On a spray drone a soft rubber collar, 69 mm wide, seals each 40 mm arm tube where it leaves the body. A fairing is wanted just outside it, to keep the collar from creeping outward and to blend the arm into the body. Taking the collar's outer face as datum, a cable tie round the tube begins 86 mm further out, and the fairing must end before it. It goes on over the tube's free end before the arm is fitted, and carries no flight load. It meets sun, water and spray; 1,200 a year are needed.

The piece is a hollow flare: wide enough at one end to back the collar, and close to the tube at the other. The wide end is an oval of 56 × 45 mm, which reaches just over half-way across the collar's free rubber at the sides. Over 85.8 mm it narrows to a 43.2 mm circle, just short of the cable tie.

The small end has a 40.2 mm bore, so it slides along the 40 mm tube and is bonded there. No screw or extra hole weakens the arm.

With 1,200 a year and a double-curved skin, injection moulding in glass-filled nylon fits. The wall is an even 1.5 mm. The flare is its own draft: the core leaves through the wide end, with about 4° at the sides but only 0.6° at top and bottom, so the core must be polished along the draw.

The part in CadQuery (millimetres):

```python
"""Root fairing. Flares the inner arm into the body; z runs out along the arm, y up."""

import cadquery as cq
from math import sqrt

FOLD_R = 314
TUBE_D = 40
RIM_HALF = 144.5
RIM_CORNER = 44
CORNER_R = (2 * RIM_HALF - RIM_CORNER) / sqrt(2)
FAIRING_W, FAIRING_H, FAIRING_WALL = 56, 44, 1.5
SLEEVE_L = 50

FAIRING_L = FOLD_R - SLEEVE_L - 5 - CORNER_R


def fairing_form(inset):
    tip = TUBE_D / 2 + 0.1 + FAIRING_WALL
    return (
        cq.Workplane("XY")
        .ellipse(FAIRING_W / 2 - inset, FAIRING_H / 2 + 0.5 - inset)
        .workplane(offset=FAIRING_L)
        .circle(tip - inset)
        .loft(ruled=True)
    )


result = fairing_form(0).cut(fairing_form(FAIRING_WALL))
```
